This block holds the thrust bearings of a ball screw at the rear end of a 64 mm square cylinder barrel. Datum: the barrel's end face and axis.

- Barrel: 50 mm bore, M8 threads 18 mm deep on a 46.5 mm square.
- Bearings: two 7201, 12 x 32 x 10 mm, back to back, starting 2 mm behind the datum. Inner rings are 18.4 mm outside. The screw's 17 mm collar turns just ahead of them.
- Retainer: 47.5 mm outside, with four M4 screws on a 40 mm circle. It presses on the outer rings and, with screw heads, takes 8 mm behind them.
- Locknut: its M3 set screw sits 13.5 mm behind the bearings and must stay reachable.
- Coupling housing, behind: spigot 47.92 x 2.5 mm, M4 screws on 53 x 22 mm.
- A rubber ring, 27 mm outside, is bonded to the front.

Thrust peaks at 2,150 N both ways. Build 600 a year.

Milled from 6061 bar and anodised, the block is bored from the rear in one set-up, so the 32 mm H7 bearing seat and the 48 mm register share an axis. A 49.92 mm spigot, 3 mm long, centres it in the barrel.

The length has little freedom. Bearings, retainer heads and housing spigot need 2 + 20 + 8 + 2.5 = 32.5 mm. Beyond 34 mm the block would cover the set screw. I take 33 mm.

The retainer's floor lies 0.6 mm below the outer rings' rear face, so the screws clamp the rings and not the block. A relief 26 mm wide keeps the shoulder off the inner rings. In front of the seat 5 mm of metal remains: a peak pull shears it at 2,150 / (π x 32 x 5) = 4.3 MPa.

Deep counterbores leave 9.5 mm under the M8 heads, so M8 x 25 screws reach 15.5 mm into the barrel.

CAD program (CadQuery, mm):

```python
"""Bearing block."""

import cadquery as cq

EDGE, LEAD_IN = 0.5, 0.3  # chamfers: outer edges, mouths of fits
SPIGOT_PLAY = 0.08
PITCH = {3: 0.5, 4: 0.7, 5: 0.8, 6: 1, 8: 1.25}
CORE = {3: 2.5, 4: 3.3, 5: 4.2, 6: 5, 8: 6.8}
CLEAR = {3: 3.4, 4: 4.5, 5: 5.5, 8: 9}
CBORE = {4: (8, 4.5), 5: (9.5, 5.5), 8: (14, 8.5)}  # diameter, depth
BODY = 64
BODY_R = 5
BOLT_SQUARE = 46.5
BLOCK_L = 33
BORE = 50
SPIGOT_L = 3
SPIGOT_D = BORE - SPIGOT_PLAY
BUMPER_SEAT = (27.5, 1)
BEARING = (12, 32, 10)
BLOCK_WALL, BLOCK_HOLE, SHOULDER_D, SHOULDER_RELIEF, NIP = 2, 18, 26, 1, 0.6  # NIP outlasts the pair's width tolerance
REGISTER_D = 48
BLOCK_GRIP = 9.5
RETAINER_CIRCLE = 40
RETAINER_TAP = 10
HOUSING_SCREWS = (53, 22)
HOUSING_TAP = 10
REGISTER_FLOOR = BLOCK_WALL + 2 * BEARING[2] - NIP


def rear(z):
    return cq.Workplane("XY", origin=(0, 0, z))


def boss(d, z0, z1):
    return rear(z0).circle(d / 2).extrude(z1 - z0)


def tapped(points, m, depth):
    """A blind thread, drilled three pitches deeper."""
    thread = points.circle(m / 2).extrude(-depth, combine=False)
    core = points.circle(CORE[m] / 2).extrude(-(depth + 3 * PITCH[m]), combine=False)
    return thread.union(core)


def rims(piece, *places):
    """The round edges about the axis at each (diameter, z)."""
    return piece.edges("%CIRCLE").filter(
        lambda e: any(
            abs(2 * e.radius() - d) < 0.005 and (e.arcCenter() - cq.Vector(0, 0, z)).Length < 0.005
            for d, z in places
        )
    )


def slab(w, h, r, length):
    return (
        cq.Workplane("XY")
        .box(w, h, length, centered=(True, True, False))
        .edges("|Z")
        .fillet(r)
        .faces("|Z")
        .edges()
        .chamfer(EDGE)
    )


p = (
    slab(BODY, BODY, BODY_R, BLOCK_L)
    .union(boss(SPIGOT_D, -SPIGOT_L, 0))
    .cut(boss(BLOCK_HOLE, -SPIGOT_L, BLOCK_L))
    .cut(boss(BUMPER_SEAT[0], -SPIGOT_L, BUMPER_SEAT[1] - SPIGOT_L))
    .cut(boss(SHOULDER_D, BLOCK_WALL - SHOULDER_RELIEF, BLOCK_L))
    .cut(boss(BEARING[1], BLOCK_WALL, BLOCK_L))  # housing seat 7201, H7
    .cut(boss(REGISTER_D, REGISTER_FLOOR, BLOCK_L))
)
p = rims(p, (SPIGOT_D, -SPIGOT_L), (BEARING[1], REGISTER_FLOOR), (REGISTER_D, BLOCK_L)).chamfer(LEAD_IN)

p = (
    p.faces(">Z")
    .workplane(origin=(0, 0, 0))
    .rarray(BOLT_SQUARE, BOLT_SQUARE, 2, 2)
    .cboreHole(CLEAR[8], CBORE[8][0], BLOCK_L - BLOCK_GRIP)
)
p = p.cut(tapped(rear(BLOCK_L).rarray(*HOUSING_SCREWS, 2, 2), 4, HOUSING_TAP))
p = p.cut(tapped(rear(REGISTER_FLOOR).polarArray(RETAINER_CIRCLE / 2, 0, 360, 4), 4, RETAINER_TAP))

result = p
```
